This bracket hangs one shoulder drive of a delta robot under its top plate and stops the arm if it runs away; 240 are needed a year. From the shoulder axis, with x along the level arm, y toward the motor and z up, the plate's underside is at z 45, with M6 screws at x/y -34/33, 34/33, -6/60, 34/60 and 5 mm dowels at -20/33, 16/60, and the reducer (60 mm square, 56 mm pilot, four M5 threads on 70 mm) has its flange face at y 40. The arm's lug, 10 mm wide, reaches 52 mm from the axis between y 0 and 23, points 8° below -x when the arm is level, and must meet 8 mm polyurethane pads, flat, with the arm 46° up and 41° down, at up to 15 kN; a 5 mm pin at x 36.5 locks the arm level for setting.

The 15 kN blow decides the material. The root of the lower stop is estimated to see 340 MPa, still to be tested, which is more than 6061-T6 bears, so the bracket is milled from a 7075-T6 block.

A wall 14 mm thick, from y 26 to 40, carries the reducer. Its seat, bore and holes are cut in one set-up, so the reducer sits square to the shoulder axis. The M5 heads are sunk 6 mm into the arm's side.

Two wedge-shaped posts, in one piece with the wall, reach 26 mm toward the arm. Each seat is cut to the lug's angle at that stop, so that the pad is hit flat. The upper post also bears on the top plate.

A 12 mm shelf runs back over the reducer to y 67, with 3 mm of air above the 60 mm frame. It gives the second row of screws a footing at y 60, against tipping.

CAD program (CadQuery, mm):

```python
"""Drive bracket."""

import math
import cadquery as cq

SIDES = (-1, 1)
SHOULDER_DROP = 45  # plate's underside to the shoulder axis
ARM_RANGE = (-45, 40)  # the controller's limits, from level, positive downward
LOBE_FRONT = 26
BRACKET_SCREWS = [(-34, 33), (34, 33), (-6, 60), (34, 60)]  # x from the shoulder axis
BRACKET_DOWELS = [(-20, 33), (16, 60)]
DOWEL_D, DOWEL_L, DOWEL_DEPTH = 5, 12, 7
DOWEL_SOCKET = DOWEL_L - DOWEL_DEPTH + 1.5
BRACKET_TAP = 16
CAP = {3: (5.5, 2.5, 0.5, 3.4, 6.5), 4: (7, 3, 0.7, 4.5, 8), 5: (8.5, 4, 0.8, 5.5, 10), 6: (10, 5, 1, 6.6, 11), 8: (13, 6, 1.25, 9, 15)}
CLEAR = {d: row[3] for d, row in CAP.items()}
CBORE = {d: row[4] for d, row in CAP.items()}
BRACKET_W, BRACKET_T, BRACKET_BELOW, BRACKET_R = 82, 14, 48, 22
SHELF_X, SHELF_END, SHELF_T, SHELF_R = -14, 67, 12, 3
REDUCER_SINK = 6
BUFFER_FROM, BUFFER_T, BUFFER_W, OVERRUN = 33, 8, LOBE_FRONT, 1
STOP_NOSE, STOP_R = {-1: (11, -36), 1: (0, 31.5)}, 3  # each post's corner toward the arm
FRAME_PCD = 70
REDUCER_PILOT = 56
ZERO_HOLE_X = 36.5  # a 5 mm pin through arm and bracket sets the arm level
LUG_W = 10
LUG_ANGLE = 188
GLUE = 0.1


def polar(r, angle):
    return r * math.cos(math.radians(angle)), r * math.sin(math.radians(angle))


def turned(point, angle):
    x, y = point
    c, s = polar(1, angle)
    return x * c - y * s, x * s + y * c


FRAME_HOLES = [polar(FRAME_PCD / 2, a) for a in range(45, 360, 90)]
STOP_ANGLES = {side: LUG_ANGLE - limit - side * OVERRUN for side, limit in zip(SIDES, ARM_RANGE)}  # where the lug points as it meets each buffer

face = cq.Plane.named("XZ", (0, LOBE_FRONT, 0))


def bracket_slab(depth):
    return (
        cq.Workplane(face)
        .moveTo(0, (SHOULDER_DROP - BRACKET_BELOW) / 2)
        .rect(BRACKET_W, SHOULDER_DROP + BRACKET_BELOW)
        .extrude(depth)
        .edges("|Y").edges("<Z").fillet(BRACKET_R)
    )


def shelf():
    return (
        cq.Workplane(face)
        .moveTo(SHELF_X, SHOULDER_DROP - SHELF_T)
        .rect(BRACKET_W / 2 - SHELF_X, SHELF_T, centered=False)
        .extrude(-(SHELF_END - LOBE_FRONT))
        .edges("|Y").edges("<Z").fillet(SHELF_R)
    )


def stop_post(side):
    """The post below or above the hub: a wedge whose seat lies along the lug, out to the bracket's edge. The upper one also bears on the plate."""
    inner, outer = (turned((r, -side * (LUG_W / 2 + BUFFER_T + GLUE)), STOP_ANGLES[side]) for r in (BUFFER_FROM - 1, BRACKET_W))
    x, z = STOP_NOSE[side]
    return (
        cq.Workplane(face)
        .polyline([inner, outer, (x, outer[1]), (x, z)])
        .close()
        .extrude(BUFFER_W)
        .edges("|Y")
        .edges(cq.selectors.NearestToPointSelector((x, LOBE_FRONT - BUFFER_W / 2, z)))
        .fillet(STOP_R)
        .intersect(bracket_slab(BUFFER_W))
    )


bracket = (
    bracket_slab(-BRACKET_T)
    .union(shelf())
    .copyWorkplane(cq.Workplane(face))
    .pushPoints([(0, 0)])
    .hole(REDUCER_PILOT, BRACKET_T)
    .pushPoints(FRAME_HOLES)
    .cboreHole(CLEAR[5], CBORE[5], REDUCER_SINK, BRACKET_T)
    .pushPoints([(ZERO_HOLE_X, 0)])
    .hole(DOWEL_D, BRACKET_T)
    .edges("%CIRCLE")
    .edges(cq.selectors.RadiusNthSelector(-1))
    .chamfer(0.5)
)
for side in SIDES:
    bracket = bracket.union(stop_post(side))

result = (
    bracket
    .copyWorkplane(cq.Workplane("XY", origin=(0, 0, SHOULDER_DROP)))
    .pushPoints(BRACKET_SCREWS)
    .hole(6, BRACKET_TAP)
    .pushPoints(BRACKET_DOWELS)
    .hole(DOWEL_D, DOWEL_SOCKET)
)
```
